This chimney leads oil vapour up from a diffusion pump's boiler. Heights are from the ledge it stands on.
- The ledge surrounds a 45 mm boiler opening, which the part must shut off around itself.
- A 3 mm pin stands 8 mm high at 25.3 mm radius. The part may seat in one direction only.
- Condensed oil runs down the wall outside the part and returns through four 3 mm holes in the ledge, also at 25.3 mm radius. They must stay open.
- Opposite the pin, at 25.2 mm, a small aluminium ejector with a 6.9 mm shank sits at 17 mm radius.
- The next nozzle rests on the top at 89.5 mm. It has a 32 mm socket 3 mm deep, and below that a skirt bored 38 mm between 76.5 and 81.5 mm.
- Vapour must enter that skirt and leave downward through about 225 mm².
- It is lifted out by hand through a 52.2 mm bore.
- 275 °C, silicone oil, a few newtons from above.

Loads are tiny, so I turn it from 6061 aluminium.

The foot is 44.8 mm in the 45 mm opening, with a cone to lead it in; a shoulder 48 mm across lies on the ledge and shuts the boiler. It covers only 0.2 mm of the oil holes' inner edges, and from there the bell flares out above them. At 250 K above room temperature aluminium outgrows the ledge's stainless steel by about 0.07 mm here, so the foot stays free. The bell above is 51.6 mm and passes the bore.

The chimney is 34 mm outside. Inside the 38 mm skirt that leaves a 2 mm gap, or 226 mm². Above 77.5 mm it steps in to a 31.8 mm spigot, which makes room for vapour to spread. Ten 6.5 mm holes give 332 mm², so the gap stays the throat.

A milled keyway, 3.4 mm wide, drops over the pin. Turned otherwise, the part rides up on the pin, by about 7 mm on that side. A 7 mm cross hole takes the ejector.

The model, in build123d:

```python
"""Lower nozzle."""

from build123d import *

FORELINE_Z = 93.7
WELL_Z = 55.5
WELL_RISE = 13
PAN_BORE = 45
LEDGE_H = 26
FLOOR_Z = WELL_Z - WELL_RISE
LEDGE_Z = FLOOR_Z + LEDGE_H
KEY_D = 3
KEY_H = 8
KEYWAY_W, KEYWAY_FLOOR = 3.4, 23.5
JET_STEP = 1
JET_PLAY = 0.2
TIP_CHAMFER = 0.5
FLARE_H = 4.5
THROAT_H = 1
PLENUM_H = 4
LEAD_IN_H = 5
SPIGOT_H = 3
SKIRT_H = FLARE_H + THROAT_H + PLENUM_H + LEAD_IN_H + SPIGOT_H
PORT_D, PORT_DROP = 6.5, 8.25
BELL_D, BELL_BORE, BELL_H, BELL_CONE = 51.6, 39, 13.5, 2.5
BELL_SEAT_D, BELL_TIP_D, BELL_SPIGOT, BELL_LEAD_IN = 48, 41.2, 3.5, 2.5
LOWER_D, LOWER_BORE, LOWER_L, LOWER_PORTS = 34, 29, 89.5, 10
EJECTOR_HOLE = 7


def lathe_part(half_section):
    """A solid of revolution about z from its (radius, height) corners."""
    with BuildPart() as part:
        with BuildSketch(Plane.XZ):
            with BuildLine():
                Polyline(half_section, close=True)
            make_face()
        revolve(axis=Axis.Z)
    return part.part


def chimney_top(chimney, top):
    """Shoulder and spigot of a chimney, from below."""
    spigot, shoulder = (chimney - JET_PLAY) / 2 - JET_STEP, top - SKIRT_H + FLARE_H + THROAT_H
    return [(chimney / 2, shoulder), (spigot, shoulder), (spigot, top - 2 * TIP_CHAMFER), (spigot - TIP_CHAMFER, top)]


BELL_OUTSIDE = [(BELL_TIP_D / 2, -BELL_SPIGOT), ((PAN_BORE - JET_PLAY) / 2, BELL_LEAD_IN - BELL_SPIGOT), ((PAN_BORE - JET_PLAY) / 2, 0),
                (BELL_SEAT_D / 2, 0), (BELL_D / 2, BELL_LEAD_IN)]
LOWER_OUTSIDE = [(BELL_D / 2, BELL_H), (LOWER_D / 2, BELL_H + BELL_CONE), *chimney_top(LOWER_D, LOWER_L)]
LOWER_INSIDE = [(BELL_BORE / 2, -BELL_SPIGOT), (BELL_BORE / 2, BELL_H - 1), (LOWER_BORE / 2, BELL_H + BELL_CONE), (LOWER_BORE / 2, LOWER_L)]


def ported_nozzle(outside, inside, ports):
    with BuildPart() as part:
        add(lathe_part(outside + inside[::-1]))
        radius, top = outside[-1]
        with Locations((0, 0, top - PORT_DROP)), PolarLocations(radius, ports):
            Cylinder(PORT_D / 2, 6, rotation=(0, 90, 0), mode=Mode.SUBTRACT)
    return part.part


with BuildPart() as part:
    add(ported_nozzle(BELL_OUTSIDE + LOWER_OUTSIDE, LOWER_INSIDE, LOWER_PORTS))
    with BuildSketch(Plane.YZ.offset(KEYWAY_FLOOR)):  # keyway for the pin, opposite the ejector's hole
        SlotCenterToCenter(2 * KEY_H, KEYWAY_W, rotation=90)
    extrude(amount=KEY_D, mode=Mode.SUBTRACT)
    with BuildSketch(Plane.YZ), Locations((0, FORELINE_Z - LEDGE_Z)):
        Circle(EJECTOR_HOLE / 2)
    extrude(amount=-BELL_D, mode=Mode.SUBTRACT)

result = part.part
```
